Design the piece that joins two braces and one strut to a drone's arm. We need 200 a year.

The arm is a carbon tube, 49.9 mm outside with a 3 mm wall and nothing inside to support it. Take its axis as datum, x outward, z up.

- **Braces:** one on each side, with flat ends 3 mm thick and 38.4 mm wide, centred on z = 0. Their M6 holes are at y = ±51, 10 mm from the end. They run off sideways, leaning 22.5° toward the hub.
- **Strut:** the same flat end, upright, with its near face at y = 10 and its M6 hole at z = -54. It runs down toward the hub at 38°, and pushes or pulls with up to 1.3 kN in a hard landing.

The tube can't be drilled here. The position along the tube is set at assembly. Outdoor use.

An undrilled tube calls for a clamp. The collar is milled from 6061 as one outline, 30 mm long, which spreads the squeeze on the unsupported carbon. The ring is 4 mm thick round a 50 mm bore.

Two 9 mm wings carry the braces. Their tops lie at z = -1.5, so the 3 mm flats centre on the tube's axis, and the M6 threads go right through.

A 20 mm wide lug hangs below, split by a 2 mm slit that runs up into the bore. Its hole is clear in the half next to the strut and tapped M6 in the other. One screw therefore closes the clamp and holds the strut.

At z = -54 the strut's sloping flat passes about 2.7 mm under the fillet between lug and ring. A shorter lug would soon make them touch. Inside corners have a 4.2 mm radius for the cutter.

CAD program (OpenSCAD, mm):

```openscad
// Strut collar.

$fn = 180;

CLEAR_6 = 6.6;
LEAD_IN = 0.5;
SLIT = 2;
CUTTER_R = 4.2;
TUBE_D = 50;
RING_R = 29;
COLLAR_L = 30;
WING_Y = 51;
WING_T = 9;
LUG_W = 20;
LUG_END = 9;
STRUT_PINCH_Z = -54;
BRACE_WALL = 1.5;
eps = 0.01;

module patch(xs, ys) {
    translate([xs[0], ys[0]])
        square([xs[1] - xs[0], ys[1] - ys[0]]);
}

// Rounds a sketch's inside corners for the cutter, and its outside ones.
module round_corners(inside, outside) {
    offset(r = outside) offset(delta = -outside)
        offset(r = -inside) offset(delta = inside)
            children();
}

// The bore of a clamp that is centred on x = 0.
module tube_seat(length) {
    rotate([0, 90, 0])
        cylinder(h = length + 2 * eps, d = TUBE_D, center = true);
    for (side = [0, 1])
        mirror([side, 0, 0])
            translate([length / 2 - LEAD_IN, 0, 0])
                rotate([0, 90, 0])
                    cylinder(h = LEAD_IN + eps, r1 = TUBE_D / 2, r2 = TUBE_D / 2 + LEAD_IN + eps);
}

pinch_z = STRUT_PINCH_Z;

module section() {
    difference() {
        round_corners(CUTTER_R, 2) {
            union() {
                circle(RING_R);
                patch([-WING_Y - LUG_END, WING_Y + LUG_END], [-BRACE_WALL - WING_T, -BRACE_WALL]);
                patch([-LUG_W / 2, LUG_W / 2], [pinch_z - LUG_END, 0]);
            }
        }
        patch([-SLIT / 2, SLIT / 2], [2 * pinch_z, 0]);
    }
}

difference() {
    rotate([90, 0, 90])
        linear_extrude(height = COLLAR_L, center = true)
            section();

    tube_seat(COLLAR_L);

    for (y = [WING_Y, -WING_Y])
        translate([0, y, -2 * WING_T])
            cylinder(h = 2 * WING_T, d = 6);

    translate([0, 0, pinch_z]) {
        rotate([90, 0, 0])
            cylinder(h = LUG_W + 2 * eps, d = 6, center = true);
        rotate([-90, 0, 0])
            cylinder(h = LUG_W / 2 + eps, d = CLEAR_6);
    }
}
```
